- The insulating body of a 42 kV cable plug: it fills the space between cable and socket without air. Datum: its rear shoulder; forward is toward the live end.
- Socket: 92 mm across at the shoulder, 91.5 at 4, 88 at 10.5, then a straight taper to 80.5 at 90.5.
- Cable: insulation 53 across (51.5 to 54.5), ending at 87.5 with a 1.5 chamfer. Its semiconducting screen, 54.4 across, is cut off at −15, inside the trumpet, which must touch it.
- A live ring, 68 across with 1.5 mm rounded edges, sits on that end and reaches forward past the body.
- Embedded: a semiconducting trumpet from −37 to 28, moulded on a 45 mm mandrel, 73.9 across before stretching.
- A metal sleeve, 69 bore and 11 long, presses the shoulder with 1,000 to 1,700 N.
- −25 to 75 °C in the rubber; 200 kV impulse.
- Greased and pushed on by hand. 10,000 a year.

Silicone LSR insulates, stretches by hand and bonds to the trumpet, so the body is overmoulded on it. The bore is 45: cables of the range stretch it 14 to 21%, which grips them before any spring acts.

The outside must match the socket after stretching, not before. Each ring of rubber keeps its area, so the tip is moulded at 76.5 to become 81.5, and the lip at 88.7 to become 93. On a 53 mm cable that is 1 mm over the socket all along, so the cone wedges in and drives air out ahead of the spring. The thickest cable makes it 2 mm. The thinnest leaves almost nothing, and there only the spring presses the rubber against the socket: 1,000 N on some 4,560 mm² of section, about 0.2 MPa.

At the tip, a pocket 3 mm deep takes the live ring, and a small bead fills the cable's chamfer, where air would otherwise stay. Behind the shoulder a neck, 68 across on a 53 mm cable, runs back 40 mm through the sleeve; its end turns in behind the trumpet. On the thickest cable the neck grows to 69.2 and rubs in the sleeve's 69 mm bore; greased, the soft rubber gives way by that 0.1 mm a side.

The mould parts at the shoulder and fills from the tail. Neither leaves a mark on the sealing cone.

CAD program (build123d, mm):

```python
"""Stress cone."""

from math import sqrt
from build123d import *

INSULATION_D = 53  # this kit takes 51.5 to 54.5
INSULATION_CHAMFER = 1.5  # leads the stress cone on
CONE_H, CONE_TIP_D = 90.5, 80.5
CONE_FOOT_D, CONE_FOOT_Z, CONE_BLEND = 88, 10.5, 8
LIP_D, LIP_TOP_D, LIP_H = 92, 91.5, 4  # lies in the socket's wider mouth, behind the standard's 15 degree lead-in
NECK_D, NECK_END_D, NECK_L, NECK_LIP_D = 68, 67, 40, 59
CONE_BORE = 45  # as moulded: the cable stretches it 18%, and it grips with 0.1 MPa
CONE_OVERSIZE = 1  # across, until the spring wedges it into the socket, on which it then presses with 0.3 MPa
DEFLECTOR_END = (30.5, -37)
DEFLECTOR_BACK = [(31.3, -2), (33.4, 9), (38.8, 19.5)]
DEFLECTOR_RIM = [(39.5, 22), (39.5, 25), (37.7, 27.9), (34.3, 27.6)]
DEFLECTOR_FLARE = [(28.8, 20), (INSULATION_D / 2, 10)]
THRUST_D = 68
THRUST_R = 1.5
THRUST_SUNK = 3


def corners(sketch, *points):
    """The vertices of a sketch that lie at these points."""
    return [sketch.vertices().sort_by_distance(point)[0] for point in points]


def moulded(*points):
    """(radius, height) in the silicone before it is stretched over the cable: each ring of it keeps its area."""
    return [(sqrt(r ** 2 - (INSULATION_D ** 2 - CONE_BORE ** 2) / 4), z) for r, z in points]  # slimmer than fitted


def deflector_section():
    """The trumpet that leads earth potential away from the cut edge of the screen."""
    end = moulded((INSULATION_D / 2, DEFLECTOR_END[1]), DEFLECTOR_END)
    back, rim, flare = moulded(*DEFLECTOR_BACK), moulded(*DEFLECTOR_RIM), moulded(*DEFLECTOR_FLARE)
    with BuildSketch(mode=Mode.PRIVATE) as section:
        with BuildLine():
            Polyline(flare[-1], *end, back[0])
            ThreePointArc(back)
            TangentArc(rim[0], back[-1], tangent=(0, -1))
            Line(rim[:2])
            ThreePointArc(rim[1:])
            ThreePointArc(rim[-1], *flare)
        make_face()
    return section.sketch


with BuildPart() as cone:
    with BuildSketch(Plane.XZ) as section:
        lip, lip_top, foot, tip = [((d + CONE_OVERSIZE) / 2, z) for d, z in
                                   ((LIP_D, 0), (LIP_TOP_D, LIP_H), (CONE_FOOT_D, CONE_FOOT_Z), (CONE_TIP_D, CONE_H))]
        bore, floor = INSULATION_D / 2, CONE_H - THRUST_SUNK
        neck_end, pocket = (NECK_END_D / 2, -NECK_L), (THRUST_D / 2, floor)
        bead = (bore - INSULATION_CHAMFER, floor), (bore, floor - INSULATION_CHAMFER)  # leaves no air in the insulation's chamfer
        Polygon(moulded((bore, DEFLECTOR_END[1]), (NECK_LIP_D / 2, DEFLECTOR_END[1]), (NECK_LIP_D / 2, -NECK_L), neck_end,
                        (NECK_D / 2, 0), lip, lip_top, foot, tip, (THRUST_D / 2, CONE_H), pocket, *bead), align=None)
        fillet(corners(section, *moulded(foot)), CONE_BLEND)
        fillet(corners(section, *moulded(neck_end, pocket)), THRUST_R)
        add(deflector_section(), mode=Mode.SUBTRACT)
    revolve()

result = cone.part
```
